- Joins the gripper of a bomb disposal robot to the shaft that rolls it, and houses the jaw motor. Datum: the shaft collar's face, with z along the roll axis.
- At z = 0 a 70 mm collar with a 61.96 mm spigot, 14 mm long, has four M5 threads at z = 7, spaced 90°.
- At z = 112 the gripper's base has the same spigot, pointing back, with its threads at z = 105.
- The motor inside is 52 mm in diameter. Its cable, about 7 mm thick, leaves sideways at z = 84, midway between two threads.
- Loads: 30 kg held 428 mm from the datum, and 75 N·m of roll torque at peak.
- The motor is reached by taking this part off.
- Rain, grit and knocks.
- 10 a year.

A plain tube does all of this, with a rubber grommet to keep rain and grit out of the cable's hole. It sits over both spigots, which carry the bending, while the screws only carry roll torque and keep it on. I turn it from 7075 tube, 70 mm outside to match the collar and 62 mm inside to fit the spigots. That leaves 5 mm round the motor for its leads.

The load bends it with 30 × 9.81 × 0.428 = 126 N·m. The tube's section modulus is about 12,900 mm³, so the stress is near 10 MPa. The 4 mm wall is there for the screws and for knocks. At 75 N·m each of four M5 screws takes 75 / (4 × 0.031) = 605 N where tube and spigot meet, which presses on the wall with 30 MPa.

Eight 5.5 mm holes are cross-drilled in a jig, 7 mm from each end. One 14 mm hole lets the cable out through a rubber grommet for a 4 mm wall. Left open, it would have a gap of 3.5 mm all round the 7 mm cable, where rain and grit reach the motor, and its bare edge would chafe the cable as the gripper rolls. Glue-lined shrink tube, 1 mm thick, makes the cable round and 9 mm across where the grommet's 8 mm bore grips it. The grommet's inner lip is 2 mm thick, which leaves 3 mm to the motor.

With the grommet pushed out and eight screws out, the gripper comes off the shaft and the tube slides off the motor, along its cable. The leads have 20 mm of slack inside, so that the tube clears the base's 14 mm spigot before the shrink tube has to follow. The tube then shifts 5 mm aside, and the shrink tube has 10 mm to pass the motor.

The part in build123d (millimetres):

```python
"""Gripper body. The collar's face, z = 0 in the brief, lies at z = 470 here."""

import math
from build123d import *

COLLAR = (442, 470)
BODY_D = 70
BODY_BORE = 62
BODY_END = 582
BODY_SCREW_Z = (477, 575)
LOOP_Z = 554
CLEAR = {3: 3.4, 4: 4.5, 5: 5.5, 6: 6.6, 8: 9, 10: 11, 12: 13.5}
Y = Vector(0, 1, 0)
Z = Vector(0, 0, 1)
CUT = Mode.SUBTRACT


def facing(point, out, x=None):
    """The place at point whose z looks along out."""
    return Plane(origin=point, z_dir=out, x_dir=x).location


def polar(r, angle, centre=(0, 0)):
    return centre[0] + r * math.cos(math.radians(angle)), centre[1] + r * math.sin(math.radians(angle))


def ring(r, count, start=0, centre=(0, 0)):
    return [polar(r, start + 360 * k / count, centre) for k in range(count)]


def closed(bends):
    """The face inside straights that join bends, each a single point or an arc's three."""
    edges = [Edge.make_three_point_arc(*bend) for bend in bends if len(bend) == 3]
    edges += [Edge.make_line(a[-1], b[0]) for a, b in zip(bends, bends[1:] + bends[:1]) if (a[-1] - b[0]).length > 1e-6]
    return Face(Wire.combine(edges)[0])


def outline(*corners):
    """A polygon through corners (x, y) or (x, y, fillet radius)."""
    points, bends = [Vector(*c[:2]) for c in corners], []
    for k, (corner, p) in enumerate(zip(corners, points)):
        if len(corner) < 3 or not corner[2]:
            bends.append([p])
            continue
        a, b = (points[k - 1] - p).normalized(), (points[(k + 1) % len(points)] - p).normalized()
        half, r = math.acos(a.dot(b)) / 2, corner[2]
        bends.append([p + a * (r / math.tan(half)), p + (a + b).normalized() * (r / math.sin(half) - r), p + b * (r / math.tan(half))])
    return closed(bends)


def turned(*corners, mode=Mode.ADD):
    """Revolves the half section (r, z) about z."""
    revolve(Plane.XZ * outline(*corners), Axis.Z, mode=mode)


def rods(points, d, length, way=Z, mode=Mode.ADD):
    with Locations(*[facing(p, way) for p in points]):
        Cylinder(d / 2, length, align=(Align.CENTER, Align.CENTER, Align.MIN), mode=mode)


def holes(points, d, depth, out=Z):
    """Holes from points on a face that looks along out."""
    rods(points, d, depth, -out, CUT)


def barrel(d, z0, z1, edge=0.5, bore=0):
    """A round bar or ring with its outer edges broken."""
    turned((bore / 2, z0), (d / 2 - edge, z0), (d / 2, z0 + edge), (d / 2, z1 - edge), (d / 2 - edge, z1), (bore / 2, z1))


with BuildPart() as body:
    barrel(BODY_D, COLLAR[1], BODY_END, bore=BODY_BORE)
    for x, y in ring(1, 4, 45):
        holes([(x * BODY_D / 2, y * BODY_D / 2, z) for z in BODY_SCREW_Z], CLEAR[5], 6, Vector(x, y))
    holes([(0, BODY_D / 2, LOOP_Z)], 14, 6, Y)  # takes the cable's rubber grommet

result = body.part
```
